Design the cover that closes the front of a grinder's body round its water tank. X is from the middle, y rearward from the head's axis, z from the floor.

It fixes to the outer faces of two frame plates, at x ±212, by M6 screws at y 652, z 690, 840 and 980. The tank's front is at y 330, 143 mm wide; it widens evenly to 401 mm at y 612, and stands from z 600 to 900. A hinged lid closes above, its edge at z 965 in front and 1,014 at the rear corners; fingers must get under it in front.

A trim plate lies on each flank, on five M5 screws. Along the flank from its front edge, and up, these are at (42, 932), (66, 826), (198, 718), (306, 792) and (306, 962). Its window, with corners (120, 808), (200, 746), (282, 778) and (286, 838), must stay open. A lamp with a 56 mm pot magnet sits in front at x 28, z 868. Splashes and knocks; 150 a year.

The lamp's magnet decides the material: steel, here 2 mm DC01, powder-coated. With no deep curves needed, the cover is one laser-cut sheet with four bends, and needs no tool of its own.

The front face is 156 mm wide at y 320. The flanks run back beside the tank to x ±214, and short flanges lie on the frame plates for the M6 screws. Between sheet and tank there are 8 mm, in front and along the flanks.

The top edge stays 4 mm below the lid's at the front, and 6 mm at the lid's rear corners. In front it has a notch 54 mm wide and 12 mm deep, for the fingers.

Sheet of 2 mm is too thin for M5 threads, so the ten trim screws get holes of 6.4 mm for clinch nuts. The windows are cut through to match the trim plates.

The model, in build123d:

```python
"""Front cover."""

from math import radians, sin, tan
from build123d import *

X = Vector(1, 0, 0)
Z = Vector(0, 0, 1)
SIDES = (-1, 1)
CLINCH = {4: (5.4, 7.9), 5: (6.4, 8.7)}  # shank and body
CLEAR = {3: 3.4, 4: 4.5, 5: 5.5, 6: 6.6, 8: 9, 10: 11, 12: 13.5, 16: 17}
INNER = 204
PLATE_T = 8
OUTER = INNER + PLATE_T
NECK_Y = 470
SHEET = 2
PROW_X, PROW_Y, FLANK_Y, COVER_Y1 = 78, 320, 618, 672
LID_BROW = Vector(81, 445, 1033)
LID_RISE = 0.15


def at(point, out=Z, across=None):
    """A place whose z points out of the work."""
    return Location(Plane(origin=point, x_dir=across, z_dir=out))


def outline(corners, plane=Plane.XY):
    """A face through (x, y) corners; a third number rounds the corner, or chamfers it if negative."""
    points = [Vector(c[0], c[1]) for c in corners]
    pieces = []
    for k, (p, c) in enumerate(zip(points, corners)):
        size = c[2] if len(c) > 2 else 0
        a, b = (points[k - 1] - p).normalized(), (points[(k + 1) % len(points)] - p).normalized()
        half = radians(a.get_angle(b)) / 2
        back = size / tan(half) if size > 0 else -size
        pieces.append((p + a * back, p + (a + b).normalized() * (size / sin(half) - size) if size > 0 else None, p + b * back))
    edges = []
    for (start, middle, end), following in zip(pieces, pieces[1:] + pieces[:1]):
        if middle is not None:
            edges.append(Edge.make_three_point_arc(start, middle, end))
        elif (end - start).length > 1e-6:
            edges.append(Edge.make_line(start, end))
        if (following[0] - end).length > 1e-6:
            edges.append(Edge.make_line(end, following[0]))
    return plane * Face(Wire(edges))


def rod(d, z0, z1, mode=Mode.ADD):
    add(Solid.make_cylinder(d / 2, z1 - z0, Plane.XY.offset(z0)), mode=mode)


def block(x0, x1, y0, y1, z0, z1, mode=Mode.ADD):
    add(Solid.make_box(x1 - x0, y1 - y0, z1 - z0, Plane((x0, y0, z0))), mode=mode)


def holes(places, d, depth, proud=0.0):
    with Locations(*places):
        rod(d, -depth, proud, Mode.SUBTRACT)


def facing(corners):
    return sum((a.cross(b) for a, b in zip(corners, corners[1:] + corners[:1])), Vector()).normalized()


def folded(facets, t, r, inside):
    """Sheet metal from flat facets, each a list of corners on its outer face. The first stays flat, with the metal
    toward 'inside'. Each other is bent from the first one that shares an edge with it; other shared edges are open seams."""
    facets = [[Vector(p) for p in f] for f in facets]
    rims = lambda f: list(zip(f, f[1:] + f[:1]))
    same = lambda e, a, b: (e[0] - a).length + (e[1] - b).length < 1e-4
    if facing(facets[0]).dot(Vector(inside) - facets[0][0]) > 0:
        facets[0].reverse()
    meetings = []
    for j, child in enumerate(facets):
        shared = [(i, a, b) for i in range(j) for a, b in rims(facets[i]) if any(same(e, a, b) or same(e, b, a) for e in rims(child))]
        if shared and any(same(e, *shared[0][1:]) for e in rims(child)):
            child.reverse()
        meetings += [(i, j, a, b, k == 0) for k, (i, a, b) in enumerate(shared)]
    normals, faces, bends = [facing(f) for f in facets], [Face(Wire.make_polygon(f)) for f in facets], []
    for i, j, a, b, bent in meetings:
        along, angle = (b - a).normalized(), normals[i].get_angle(normals[j])
        inward = {i: normals[i].cross(along), j: along.cross(normals[j])}
        radius = -(r + t) if inward[j].dot(normals[i]) < 0 else r
        back = abs(radius) * tan(radians(angle / 2)) if bent else t * tan(radians(angle / 2)) + 0.3
        p, q = a - along * 6 * back, b + along * 6 * back
        for k, way in inward.items():
            faces[k] = max(faces[k].cut(Face(Wire.make_polygon([p - way, q - way, q + way * back, p + way * back]))).faces(), key=lambda f: f.area)
        if bent:
            bends.append((i, j, a, b, along, angle, radius, back, inward))
    solids = [Solid.extrude(f, n * -t) for f, n in zip(faces, normals)]
    for i, j, a, b, along, angle, radius, back, inward in bends:
        spans = [[(Vector(v) - a).dot(along) for v in faces[k].vertices() if abs((Vector(v) - a).dot(inward[k]) - back) < 1e-4] for k in (i, j)]
        reliefs = [t * (sum((c - corner).length < 1e-4 for m in meetings for c in m[2:4]) > 1) for corner in (a, b)]
        p, q = (a + inward[i] * back + along * s for s in (max(map(min, spans)) + reliefs[0], min(map(max, spans)) - reliefs[1]))
        start = Face(Wire.make_polygon([p, q, q - normals[i] * t, p - normals[i] * t]))
        solids.append(Solid.revolve(start, angle, Axis(p + normals[i] * radius, normals[i].cross(normals[j]))))
    return solids[0].fuse(*solids[1:], tol=1e-5).clean()


def mirrored(corners):
    return [(-p[0], p[1], p[2]) for p in map(tuple, corners)]


def lid_top(x, y):
    return Vector(x, y, LID_BROW.Z + LID_RISE * (y - LID_BROW.Y))


cover_screws = [at((s * (OUTER + SHEET), 652, z), X * s) for s in SIDES for z in (690, 840, 980)]
FLANK = Vector(OUTER + SHEET - PROW_X, FLANK_Y - PROW_Y).normalized()
flanks = [Plane((s * PROW_X, PROW_Y, 0), x_dir=(s * FLANK.X, FLANK.Y, 0), z_dir=(FLANK.Y, -s * FLANK.X, 0)) for s in SIDES]  # along the flank, and up
CHEEK_SCREWS = ((42, 932), (66, 826), (198, 718), (306, 792), (306, 962))
CHEEK_WINDOW = [(120, 808, 4), (200, 746, 4), (282, 778, 4), (286, 838, 4)]
cheek_screws = [at(p.from_local_coords((u, z, s * SHEET)), p.z_dir * s) for s, p in zip(SIDES, flanks) for u, z in CHEEK_SCREWS]
LID_LIP = Vector(PROW_X, PROW_Y, 965)
LID_SHOULDER = lid_top(132, 551)


def lid_corner():
    """Where the lid's side ends, over the frame."""
    plane = Plane(LID_BROW, z_dir=facing([LID_BROW, LID_LIP, LID_SHOULDER]))
    foot = Vector(PROW_X, PROW_Y) + FLANK * 315
    return foot - Z * ((foot - plane.origin).dot(plane.z_dir) / plane.z_dir.Z)


x, top = OUTER + SHEET, lid_corner().Z - 4
prow = [(PROW_X, PROW_Y, LID_LIP.Z - 4), (PROW_X, PROW_Y, 740)]
corner = [(x, FLANK_Y, 668), (x, FLANK_Y, top)]
along = lambda s, z: Vector(PROW_X, PROW_Y, z) + FLANK * s
flank = [*prow, along(190, 612), along(250, 612), *corner]
flange = [*corner, (x, COVER_Y1, top - 14), (x, COVER_Y1, 668)]
with BuildPart() as p:
    add(folded([[*prow, *mirrored(reversed(prow))], flank, mirrored(flank), flange, mirrored(flange)], SHEET, 3, inside=(0, NECK_Y, 800)))
    block(-27, 27, PROW_Y, PROW_Y + SHEET, LID_LIP.Z - 16, LID_LIP.Z, Mode.SUBTRACT)  # a finger's way under the lid
    for plane in flanks:
        extrude(outline(CHEEK_WINDOW, plane), 3, both=True, mode=Mode.SUBTRACT)
    holes(cheek_screws, CLINCH[5][0], 5)
    holes(cover_screws, CLEAR[6], SHEET)

result = p.part
```
